The magnetic circuit of a small 24 V coil needs a path for the flux outside the winding, from one end of the core to the other. The same part should carry the terminal strip. Origin: middle of the coil, y along its axis, x toward the housing's opening.

The bobbin is 18.8 mm long and 22.5 mm across. The core is 9.85 mm thick and passes through both ends; during potting a 10 mm mandrel takes its place. The housing's well is 23.5 mm wide along y and 20 mm along z where this part slides in, and its floor is at x=-12.5. Resin fills it up to x=15.

The terminal strip needs a flat seat at x=34, with two M2.5 threads at z=±4, y=0. Flux is about 25 µWb with the armature open. Air in the housing may be damp. 3,000 a year.

A U of soft steel strip does both jobs: its legs close the flux, and its web, at x = 34, is the seat for the terminals, 19 mm above the resin.

I cut it by laser from DC01, 1.9 mm thick and 19 mm wide. That is 36 mm², so 25 µWb gives 0.7 T, well below saturation. Bent with a 1.5 mm inner radius, the legs stand 19.2 mm apart inside and 23 mm outside. The bobbin slips in with 0.4 mm of play, and the yoke slides into the well with 0.5 mm.

The legs run to x = -11.5, past the bobbin's rim and 1 mm short of the floor.

Both 10 mm eyes are drilled in line after bending, because bending would shift them. They fit the mandrel and leave the core only 0.15 mm of diametral gap.

The M2.5 holes have four turns of thread in 1.9 mm. Zinc plating protects the part above the resin.

The model, in CadQuery:

```python
"""Yoke."""

import cadquery as cq

CORE_BORE = 10
YOKE_T, YOKE_W, YOKE_SPAN, YOKE_TAIL, YOKE_R = 1.9, 19, 23, 11.5, 1.5
WEB_X = 34
STRIP_PITCH = 8
STRIP_FIXINGS = (-STRIP_PITCH / 2, STRIP_PITCH / 2)
M2_5 = 2.5

outer = (
    cq.Workplane("XY", origin=(-YOKE_TAIL, 0, 0))
    .box(WEB_X + YOKE_TAIL, YOKE_SPAN, YOKE_W, centered=(False, True, True))
    .edges("|Z and >X")
    .fillet(YOKE_R + YOKE_T)
)
inner = (
    cq.Workplane("XY", origin=(-YOKE_TAIL, 0, 0))
    .box(WEB_X + YOKE_TAIL - YOKE_T, YOKE_SPAN - 2 * YOKE_T, YOKE_W, centered=(False, True, True))
    .edges("|Z and >X")
    .fillet(YOKE_R)
)

# both eyes fit the potting mandrel
eyes = (
    cq.Workplane("XZ", origin=(0, YOKE_SPAN / 2, 0))
    .circle(CORE_BORE / 2)
    .extrude(YOKE_SPAN)
)
fixings = (
    cq.Workplane("YZ", origin=(WEB_X - YOKE_T, 0, 0))
    .pushPoints([(0, z) for z in STRIP_FIXINGS])
    .circle(M2_5 / 2)
    .extrude(YOKE_T)
)

result = outer.cut(inner).cut(eyes).cut(fixings)
```
